Toward the rear of a warehouse robot's welded frame, two upright side plates stand 568 mm apart on a base plate and reach 108 mm above it. A peg on the outside of each takes up to 5.3 kN when the suspension reaches its stop, 26 mm outboard of the plate's middle, and this tries to lean the plate over. Design the member that ties the two plates together there. A drive unit hangs in front of it and the battery's cradle stands behind, with 20 mm between them. 500 a year, indoors.

The peg's moment is 5.3 kN × 26 mm = 138 N m on each side plate. An upright cross plate takes that in its own plane, where it is stiff, and needs only its thickness in the 20 mm gap. I cut it by laser from 4.76 mm S355, 568 wide and 97.7 high. It ends about 10 below the side plates' top edges, which leaves a land for the weld.

Three openings of 140 × 50 lighten it. They leave bands of 25 above and 22.7 below, whose centres are 74 apart. The moment becomes 138 / 0.074 = 1.9 kN in each band, or 17 MPa in the thinner one. Corners of radius 20 spread the stress at the openings, and 40 mm of plate stays between them. It is flat, so nothing is bent before welding.

The model, in CadQuery:

```python
"""Bulkhead, drawn lying flat: x runs across the robot, y is the height above the ground, z the thickness. The base plate's top is at y = FLOOR."""

import cadquery as cq

PLATE_5 = 4.76
PLATE_6 = 6.35
BASE_Z = 26
FLOOR = BASE_Z + PLATE_6
WEB_Y = 284

web = cq.Workplane("XY").moveTo(-WEB_Y, FLOOR).lineTo(WEB_Y, FLOOR).lineTo(WEB_Y, 130).lineTo(-WEB_Y, 130).close().extrude(PLATE_5)

windows = (
    cq.Workplane("XY")
    .pushPoints([(y, 80) for y in (-180, 0, 180)])
    .rect(140, 50)
    .extrude(PLATE_5)
    .edges("|Z")
    .fillet(20)
)

result = web.cut(windows)
```
